We need the piece between the two compartments of a delivery robot. It props the upper tub in the middle and ties the back frame to two uprights. Origin on the floor under the robot's middle, y rearward, z up.

The uprights' inner faces are at x ±171, with 4.5 mm holes at y -114 and 10, z 562.5; they end at y 43. The back frame's front face is at y 205, with 4.5 mm holes at x ±45 and ±130, z 562.5. Screws come from outside in both cases, and nobody can hold a nut inside.

A foam block, 270 along x and 60 along y, stands on the piece at x 0, y 0, with its foot at z 551. It passes down about 50 N, half of a 10 kg load. The lower tub's top reaches z 540. The upper tub is at most 334 wide, its underside is at z 576 or higher, and its back is at y 198. Indoors; 1,000 a year.

One sheet can do both jobs: a flat floor with flanges turned up against uprights and back frame. It is 1.5 mm steel, laser-cut, bent and zinc plated. Clinched M4 nuts in the flanges take the screws from outside.

The back frame stands 195 mm behind the last upright screw. The side flanges are therefore 45 mm high and run nearly the whole length, as two beams on edge. They fit in the gap beside the upper tub. The rear flange only takes four screws, and 22 mm is enough.

Two windows, 250 mm wide, save weight. Between them a 90 mm strip stays under the foam. As a simple beam over 340 mm it sees 50/8 × (680 − 270) = 2,560 N mm. With a section modulus of 34 mm³ that is 76 MPa, well within mild steel.

The model, in CadQuery:

```python
"""Shelf. Its deep side flanges carry the back frame out from the uprights."""

import cadquery as cq

CLINCH_HOLE = 5.4
UPRIGHT_X = 174
UPRIGHT_T = 3
UPRIGHT_IN = UPRIGHT_X - UPRIGHT_T
SHEET_T = 1.5
SHELF_Y = -140
SHELF_Z = 549.5
FLANGE_H = 22
SHELF_FLANGE_H = 45
SHELF_SCREW_Y = (-114, 10)
SHELF_SCREW_Z = SHELF_Z + 13
BACK_Y = 205
SHELF_BACK_SCREW_X = (-130, -45, 45, 130)


def block(width, y0, y1, z, height):
    """Box centred in x, from y0 to y1, standing on z."""
    return cq.Workplane("XY", origin=(0, y0, z)).box(width, y1 - y0, height, centered=(True, False, False))


def side_flanges(z, y0, y1, height):
    outside = block(2 * UPRIGHT_IN, y0, y1, z, height).edges("|Y and <Z").fillet(2 * SHEET_T)
    inside = block(2 * (UPRIGHT_IN - SHEET_T), y0, y1, z + SHEET_T, height).edges("|Y and <Z").fillet(SHEET_T)
    return outside.cut(inside)


def back_flange(z, y0, y1, height):
    outside = block(320, y0, y1, z, height).edges("|X and >Y and <Z").fillet(2 * SHEET_T)
    inside = block(320, y0, y1 - SHEET_T, z + SHEET_T, height).edges("|X and >Y and <Z").fillet(SHEET_T)
    return outside.cut(inside)


shelf = side_flanges(SHELF_Z, SHELF_Y, BACK_Y - 2 * SHEET_T, SHELF_FLANGE_H)
shelf = shelf.union(back_flange(SHELF_Z, BACK_Y - 10, BACK_Y, FLANGE_H))

for y0, y1 in ((SHELF_Y + 30, -45), (45, 170)):
    shelf = shelf.cut(block(250, y0, y1, SHELF_Z, SHEET_T).edges("|Z").fillet(15))

shelf = shelf.cut(
    cq.Workplane("YZ")
    .pushPoints([(y, SHELF_SCREW_Z) for y in SHELF_SCREW_Y])
    .circle(CLINCH_HOLE / 2)
    .extrude(UPRIGHT_X, both=True)
)
shelf = shelf.cut(
    cq.Workplane("XZ", origin=(0, BACK_Y, 0))
    .pushPoints([(x, SHELF_SCREW_Z) for x in SHELF_BACK_SCREW_X])
    .circle(CLINCH_HOLE / 2)
    .extrude(SHEET_T)
)

result = shelf
```
